Central body of a sealed steering servo, 20,000 a year. It carries the motor below and gears above. Heights are from the upper joint (65 x 30 mm); x runs along the centre line from the middle.

- Motor: 24.4 x 27 mm, shaft up, x = 12.3, face at -7.8, two M2.5 screws 17 mm apart. Its 4.7 mm pinion reaches -1.8.
- First gear: 21.1 mm across, x = 0, underside at -3.9, meshes with that pinion and is lowered from above. Its pin stands in a 7.6 x 3 mm bush, top at -4.0.
- Second gear: 3 mm pin at x = 13.65, from +0.1 up, about 50 N at its lower end. The gear is a cup, 11.5 mm bore, ceiling at +4.3.
- Output: 8 mm bore bearing at x = -15.9, underside at -0.1, 600 N. A 4 mm sensor shaft passes through it; the 14 mm sensor hangs below on two 2.2 mm screws, 19.6 mm apart across the width, its lugs' upper faces at -12.5.
- Circuit board: top at -35.5.
- Lower joint at -32.5; tray opening 67 x 32 mm.
- Screws: (±28, ±10.5), 2.5 mm; (-7.7, ±12.5), 2 mm.
- Flat three-wire lead through the output end.

One piece has to hold every gear centre, so I mould it in glass-filled nylon with a 2.4 mm deck across it. Motor, sensor and board go in from below, gears from above.

The second pin stands almost over the motor pinion. I cover the pinion with a 10 mm hood and press the pin 4.1 mm into its top; 50 N there is about 4 MPa on average. The cup clears the hood by about 0.8 mm at the side and 0.1 mm at the top. A flat on the hood lets the first gear come straight down and opens the side where it meets the pinion.

The output bearing sits on a hollow 7.98 mm spigot. With 600 N acting 2 mm above its shoulder, bending is 600 x 2 / 45 = 27 MPa. Three 2 mm ribs brace its foot.

A curved wall cradles the motor, and four pegged ribs locate the board. The upper rim has a groove for a gasket and the top case's tongue. The lead's notch is open at the lower rim, so the grommet slides in. Most walls have 0.5° of draft.

The part in CadQuery (millimetres):

```python
"""Middle case. z = 0 is the underside of the closed servo, 39 mm below the upper joint."""

import math
import cadquery as cq

LENGTH, WIDTH, CORNER_R = 65, 30, 2
DRAFT = 0.5
BOTTOM_SEAM, TOP_SEAM, SEAM_EDGE = 6.5, 39, 0.15
TOP_SCREW_X = -7.7
TOP_SCREW_Y = 12.5
TOP_SCREW_Z = 52
WALL = 1.9
TRAY_WALL = 3
RIM = 0.8  # the case parts seat on this rim and on the corner posts; the gasket's groove lies behind it
GASKET_ROOM = 0.78
TONGUE_H, REGISTER_PLAY, FREE_PLAY = 1.2, 0.04, 0.2  # the top case is set by its tongue's flanks and two spigots; the tongue's ends are free
LIP_T, LIP_H, LIP_PLAY = 0.8, 1.2, 0.15
DECK_LOW, DECK_TOP = 31.2, 33.6
CASE_SCREW_X = 28
CASE_SCREW_Y = 10.5
POST_R = 2.8
CASE_SCREW_D = 2.5
TOP_SCREW_D, TOP_SCREW_L, TOP_POST_R = 2, 22, 1.95
POT_SCREW_D, POT_SCREW_L = 2.2, 6.5
PILOT = 0.8  # a thread-forming screw's hole, as a share of its diameter; glass-filled nylon takes a tenth of a millimetre more
CRADLE_Z, CRADLE_T, CRADLE_SIDE = 16, 1.7, 8
HOOD_D, HOOD_ROOF, HOOD_SHUT = 10, 37.6, 2.5
SPIGOT_FOOT_D, DECK_RIB_T, DECK_RIB_TOP = 11.5, 2, 38.3
BOARD_POST_XS, BOARD_POST_T, BOARD_POST_Y, PEG_Y, PEG_D = (-21, 21.6), 1.8, 9.4, 11.5, 1.2
LEAD_IN = 0.3
INSIDE_R = 0.5
STAGE_1 = dict(module=0.3, pinion=13, wheel=69, pinion_shift=0.4, wheel_shift=-0.4)
OUTPUT_X, CENTRE_X, MOTOR_X, SECOND_X = -15.9, 0, 12.3, 13.65
PIN_D = 3
SECOND_PIN_Z = 39.1
BUSH_D, BUSH_L, BUSH_PROUD, LOW_BUSH_Z = 7.6, 3, 0.2, 32  # the lower bush of the first gear's pin; the upper one, in the top case, bears on the nylon with 390 N, 22 MPa at stall
PLASTIC_PRESS = 0.06
STEEL_PRESS = 0.03
FACE_GAP = 0.6
THRUST = 0.1  # a pinion stands this far out of its wheel and takes the end thrust
WHEEL_1_T = 1.5
WHEEL_2_T = 2.3
CUP_FLOOR = 2.8
OUTPUT_T = 6
SKIRT_H = 1.2
BEARING_BORE = 8
BEARING_W = 4
INNER_RING_D = 10.4
MOTOR_D = 24.4
MOTOR_BOSS_D = 6.4
MOTOR_BOSS_H = 1.5
MOTOR_SCREW_Y = 8.5
MOTOR_SCREW_D = 2.5
MOTOR_SCREW_Z = 32.7
POT_H = 5.7
POT_LUG_Y = 9.8
POT_LUG_T = 1
POT_COLLAR_D = 6
POT_COLLAR_H = 1.2
POT_SHAFT_D = 4
BOARD_Z = 2.5
BOARD_T = 1
GROMMET_W = 7.6
GROMMET_H = 4
GROMMET_SQUEEZE = 0.5  # its notch is this much smaller: it seals, and grips the lead
SLOPE = math.tan(math.radians(DRAFT))
FLARE = (TOP_SEAM - BOTTOM_SEAM) * SLOPE
TOP_GROOVE_Z = TOP_SEAM - TONGUE_H - GASKET_ROOM
BOARD_TOP = BOARD_Z + BOARD_T
GEAR_1_Z = LOW_BUSH_Z + BUSH_L
WHEEL_2_Z = GEAR_1_Z + THRUST + WHEEL_1_T + FACE_GAP
PINION_3_Z = WHEEL_2_Z + WHEEL_2_T + FACE_GAP
OUTPUT_Z, OUTPUT_TOP = PINION_3_Z - SKIRT_H, PINION_3_Z + OUTPUT_T
WHEEL_3_Z = OUTPUT_TOP + FACE_GAP
CUP_H = WHEEL_3_Z - FACE_GAP - WHEEL_2_Z
CUP_DEPTH = CUP_H - CUP_FLOOR
HOOD_TOP = WHEEL_2_Z + CUP_DEPTH - THRUST
SPIGOT_TOP = OUTPUT_Z + BEARING_W - 0.1
HOOD_BORE, HOOD_FOOT = MOTOR_BOSS_D + 0.06, DECK_LOW + MOTOR_BOSS_H + 0.2
END_WALL_X = -LENGTH / 2 - FLARE
CORNERS = [(i * CASE_SCREW_X, j * CASE_SCREW_Y) for i in (-1, 1) for j in (-1, 1)]
TOP_SCREWS = [(TOP_SCREW_X, j * TOP_SCREW_Y) for j in (-1, 1)]
MOTOR_SCREWS = [(MOTOR_X, j * MOTOR_SCREW_Y) for j in (-1, 1)]
POT_SCREWS = [(OUTPUT_X, j * POT_LUG_Y) for j in (-1, 1)]
PEGS = [(x, j * PEG_Y) for x in BOARD_POST_XS for j in (-1, 1)]
OUTPUT, CENTRE, MOTOR, SECOND = [[(x, 0)] for x in (OUTPUT_X, CENTRE_X, MOTOR_X, SECOND_X)]


def up(z):
    return cq.Workplane("XY", origin=(0, 0, z))


def down(z):
    return cq.Workplane(cq.Plane((0, 0, z), (1, 0, 0), (0, 0, -1)))


def turned(points, *profile):
    """A profile of radii and heights, turned about a vertical axis at each point."""
    solid = cq.Workplane("XZ").polyline(profile).close().revolve(360, (0, 0, 0), (0, 1, 0)).val()
    return cq.Workplane("XY").pushPoints(points).eachpoint(lambda loc: solid.moved(loc))


def cone(points, d0, z0, d1, z1):
    """A cone or cylinder at each point, d0 across at z0 and d1 at z1."""
    return turned(points, (0, z0), (d0 / 2, z0), (d1 / 2, z1), (0, z1))


def rod(points, d, z0, z1):
    return cone(points, d, z0, d, z1)


def peg(points, d, z0, z1, angle=DRAFT):
    """A moulded boss or cored hole, d across at z0 and narrowing toward z1."""
    return cone(points, d, z0, d - 2 * abs(z1 - z0) * math.tan(math.radians(angle)), z1)


def seat(points, d, mouth, floor, lead=LEAD_IN):
    """A straight bore with a lead-in at its mouth."""
    lead_end = mouth + math.copysign(lead, floor - mouth)
    return turned(points, (0, mouth), (d / 2 + lead, mouth), (d / 2, lead_end), (d / 2, floor), (0, floor))


def drafted(outline, z0, z1):
    """An outline, true at z0, drawn out to z1 and narrowing by the draft; outline(inward) gives it moved inward."""
    foot = outline(0).moved(cq.Location(cq.Vector(0, 0, z0)))
    head = outline(abs(z1 - z0) * SLOPE).moved(cq.Location(cq.Vector(0, 0, z1)))
    return cq.Workplane("XY").placeSketch(foot, head).loft(ruled=True)


def plan(inset):
    """The outline of the case at the top seam, moved inward."""
    return cq.Sketch().rect(LENGTH - 2 * inset, WIDTH - 2 * inset).vertices().fillet(max(CORNER_R - inset, 0.8)).reset()


def top_post_centres():
    """The middles of the two slots round the top screws, which run into the side walls."""
    return [(x, y + math.copysign(WALL, y)) for x, y in TOP_SCREWS]


def room(inward, inset, post_r, top_post_r=0.0, corner_r=INSIDE_R + 0.2):
    """The plan of a room, less the four corner posts and any posts of the top screws, moved inward."""
    along_walls = "<X or >X or <Y or >Y"
    inset, post_r = inset + inward, post_r + inward
    outline = (
        cq.Sketch()
        .rect(LENGTH - 2 * inset, WIDTH - 2 * inset)
        .push([(x + math.copysign(WALL, x), y + math.copysign(WALL, y)) for x, y in CORNERS])
        .rect(2 * (post_r + WALL), 2 * (post_r + WALL), mode="s")
        .reset()
        .vertices(f"not({along_walls})")
        .fillet(post_r)
        .reset()
    )
    if top_post_r:
        outline = outline.push(top_post_centres()).slot(2 * WALL, 2 * (top_post_r + inward), 90, mode="s").reset()
    return outline.vertices(along_walls).fillet(corner_r - inward).reset()


def band(outer, inner, top_post_r, z0, z1):
    """A closed strip along the case's walls, between two insets (at the ends, at the sides); it widens round the posts of the top screws."""
    posts = up(z0).pushPoints(top_post_centres()).slot2D(2 * WALL + 2 * top_post_r, 2 * top_post_r, 90).extrude(z1 - z0)
    inside = (
        up(z0)
        .rect(LENGTH - 2 * inner[0], WIDTH - 2 * inner[1])
        .extrude(z1 - z0)
        .edges("|Z")
        .fillet(0.8)
        .cut(posts)
        .edges("|Z")
        .filter(
            lambda e: abs(e.Center().x - TOP_SCREW_X) < 2 * top_post_r
            and abs(abs(e.Center().y) - WIDTH / 2 + inner[1]) < 1e-5
        )
        .fillet(0.3)
    )
    return (
        up(z0)
        .rect(LENGTH - 2 * outer[0], WIDTH - 2 * outer[1])
        .extrude(z1 - z0)
        .edges("|Z")
        .fillet(CORNER_R - outer[1])
        .cut(inside)
    )


def tip_d(stage, which):
    return stage["module"] * (stage[which] + 2 + 2 * stage[which + "_shift"])


def make_middle_case():
    bush_top = GEAR_1_Z - BUSH_PROUD
    past_gear_1 = tip_d(STAGE_1, "wheel") / 2 + 0.25

    # It covers the motor pinion and carries the second pin; its flat side lets gear 1 come straight down
    flat = cq.Plane((CENTRE_X + past_gear_1, 0, HOOD_ROOF), (0, 1, 0), (1, 0, -SLOPE))
    hood = peg(SECOND, HOOD_D, DECK_TOP, HOOD_TOP, angle=2 * DRAFT).cut(cq.Workplane(flat).rect(40, 40).extrude(-20))

    # It carries the lower bearing on a push fit, braced by three ribs; its foot is cut back beside gear 1
    rib_h = DECK_RIB_TOP - DECK_TOP + INSIDE_R
    end_rib_l = LENGTH / 2 + OUTPUT_X - TRAY_WALL + 0.5
    side_ribs = (
        up(DECK_TOP - INSIDE_R)
        .center(OUTPUT_X, 0)
        .rect(DECK_RIB_T, WIDTH - 2 * TRAY_WALL + 1)
        .extrude(rib_h, taper=DRAFT)
    )
    end_rib = (
        up(DECK_TOP - INSIDE_R)
        .center(OUTPUT_X - end_rib_l / 2, 0)
        .rect(end_rib_l, DECK_RIB_T)
        .extrude(rib_h, taper=DRAFT)
    )
    spigot = (
        peg(OUTPUT, SPIGOT_FOOT_D, DECK_TOP, OUTPUT_Z - 0.4)
        .cut(peg(CENTRE, 2 * past_gear_1, OUTPUT_Z, DECK_TOP))
        .union(peg(OUTPUT, INNER_RING_D - 0.3, OUTPUT_Z - 0.4, OUTPUT_Z))
        .union(rod(OUTPUT, BEARING_BORE - 0.02, OUTPUT_Z, SPIGOT_TOP))
        .faces(">Z")
        .edges()
        .chamfer(LEAD_IN)
        .union(side_ribs)
        .union(end_rib)
    )

    # A curved wall and two ribs round the motor
    cradle_rib = (
        down(DECK_LOW)
        .center(MOTOR_X - CRADLE_SIDE, 0)
        .rect(CRADLE_T, WIDTH - WALL)
        .extrude(DECK_LOW - CRADLE_Z, taper=DRAFT)
    )
    cradle = (
        peg(MOTOR, MOTOR_D + 2 * CRADLE_T + 0.2, DECK_LOW, CRADLE_Z)
        .cut(cq.Workplane("YZ", origin=(MOTOR_X - CRADLE_SIDE, 0, 0)).rect(60, 80).extrude(30))
        .union(cradle_rib)
    )

    # Four ribs that the board seats on; they stand off the wall where the cover's lip comes, and each ends in a peg
    above_lip, inside_lip = BOTTOM_SEAM + LIP_H + 0.3, WIDTH / 2 + FLARE - WALL - LIP_PLAY - LIP_T - 0.2
    lip_room = (
        cq.Workplane("XY")
        .pushPoints([(0, j * (WIDTH / 2 + inside_lip) / 2) for j in (-1, 1)])
        .rect(LENGTH, WIDTH / 2 - inside_lip)
        .extrude(above_lip)
    )
    board_posts = (
        down(DECK_LOW)
        .pushPoints([(x, math.copysign(BOARD_POST_Y + WIDTH / 2 - WALL / 2, y) / 2) for x, y in PEGS])
        .rect(BOARD_POST_T, WIDTH / 2 - WALL / 2 - BOARD_POST_Y)
        .extrude(DECK_LOW - BOARD_TOP, taper=DRAFT)
        .cut(lip_room)
        .union(rod(PEGS, PEG_D, BOARD_TOP, BOARD_Z + 0.2))
        .union(cone(PEGS, PEG_D, BOARD_Z + 0.2, PEG_D - 0.4, BOARD_Z - 0.2))
    )

    case = drafted(lambda inward: plan(inward - FLARE), BOTTOM_SEAM, TOP_SEAM).faces(">Z").edges().chamfer(SEAM_EDGE)

    # Groove for gasket and tongue, and the gear tray
    groove = band(
        (RIM, RIM), (WALL + FREE_PLAY, WALL + REGISTER_PLAY), TOP_POST_R + REGISTER_PLAY, TOP_GROOVE_Z, TOP_SEAM
    )
    tray = (
        drafted(lambda inward: room(inward, TRAY_WALL, POST_R, TOP_POST_R + TRAY_WALL - WALL), TOP_SEAM, DECK_TOP)
        .faces("<Z")
        .edges()
        .fillet(INSIDE_R)
    )
    case = (
        case.cut(groove)
        .faces(">Z")
        .filter(lambda f: not f.innerWires())
        .edges()
        .chamfer(SEAM_EDGE)
        .cut(tray)
        .union(hood)
        .union(spigot)
        .union(peg(CENTRE, BUSH_D + 2 * WALL + 0.6, DECK_TOP, bush_top, angle=10))
        .cut(seat(CENTRE, BUSH_D - PLASTIC_PRESS, bush_top, LOW_BUSH_Z))
    )

    # Lower room, motor cradle and board posts
    lower_room = (
        # its corners narrow to just over INSIDE_R at the deck
        drafted(lambda inward: room(inward, WALL - FLARE, POST_R, corner_r=INSIDE_R + 0.225), BOTTOM_SEAM, DECK_LOW)
        .faces(">Z")
        .edges()
        .fillet(INSIDE_R)
    )
    mouth = MOTOR_D + 0.2 + 2 * (DECK_LOW - CRADLE_Z) * SLOPE
    case = (
        case.cut(lower_room)
        .union(cradle)
        .cut(peg(MOTOR, mouth, CRADLE_Z, DECK_LOW))
        .cut(cone(MOTOR, mouth + 2 * LEAD_IN, CRADLE_Z, mouth - 0.1, CRADLE_Z + LEAD_IN))
        .cut(seat(MOTOR, HOOD_BORE, DECK_LOW, HOOD_FOOT))
        .cut(peg(MOTOR, HOOD_BORE, HOOD_FOOT, HOOD_ROOF, angle=HOOD_SHUT))
        .union(board_posts)
        .cut(seat(SECOND, PIN_D - STEEL_PRESS, HOOD_TOP, SECOND_PIN_Z))  # the pin is shut in between this floor and the top case
        .cut(rod(MOTOR_SCREWS, MOTOR_SCREW_D + 0.4, DECK_LOW, DECK_TOP))
        .cut(rod(MOTOR_SCREWS, 2 * MOTOR_SCREW_D + 0.5, MOTOR_SCREW_Z, DECK_TOP))
    )

    # Potentiometer seat and bosses
    lug_z = DECK_LOW - POT_H + POT_LUG_T
    pot_boss = cq.Sketch().rect(2 * POT_SCREW_D + 0.6, 7.2).vertices().fillet(POT_SCREW_D).reset()
    pot_bosses = (
        down(DECK_LOW)
        .pushPoints([(x, y + math.copysign(1.2, y)) for x, y in POT_SCREWS])
        .placeSketch(pot_boss)
        .extrude(DECK_LOW - lug_z, taper=DRAFT)
    )
    case = (
        case.union(pot_bosses)
        .cut(seat(POT_SCREWS, PILOT * POT_SCREW_D + 0.1, lug_z, DECK_LOW - POT_H + POT_SCREW_L + 0.6))
        .cut(seat(OUTPUT, POT_COLLAR_D + 0.1, DECK_LOW, DECK_LOW + POT_COLLAR_H + 0.2))
        .cut(peg(OUTPUT, POT_SHAFT_D + 0.5, DECK_LOW, OUTPUT_Z + BEARING_W))
    )

    # Screw holes and the notch for the grommet
    return (
        case.cut(peg(CORNERS, CASE_SCREW_D + 0.8, BOTTOM_SEAM, DECK_LOW))
        .cut(peg(CORNERS, CASE_SCREW_D + 0.5, TOP_SEAM, DECK_LOW))
        .union(peg(TOP_SCREWS, 2 * TOP_SCREW_D + 0.2, DECK_LOW, TOP_SCREW_Z - TOP_SCREW_L - WALL, angle=2 * DRAFT))
        .cut(peg(TOP_SCREWS, PILOT * TOP_SCREW_D + 0.17, TOP_GROOVE_Z, TOP_SCREW_Z - TOP_SCREW_L - 0.7))
        .cut(cone(TOP_SCREWS, TOP_SCREW_D + 0.05, TOP_GROOVE_Z, PILOT * TOP_SCREW_D, TOP_GROOVE_Z - LEAD_IN))
        .cut(grommet_neck(-GROMMET_SQUEEZE))
    )


def grommet_neck(more=0.0):
    """The grommet's neck, right through the end wall."""
    half_w, h = GROMMET_W / 2 + 0.3 + more, GROMMET_H + more
    half_top = half_w - h * math.tan(math.radians(4))
    return (
        cq.Workplane("YZ", origin=(END_WALL_X - 1, 0, BOTTOM_SEAM))
        .polyline([(-half_w, 0), (half_w, 0), (half_top, h), (-half_top, h)])
        .close()
        .extrude(WALL + 2)
        .edges("|X and >Z")
        .fillet(0.8 + more / 2)
    )


result = make_middle_case()
```
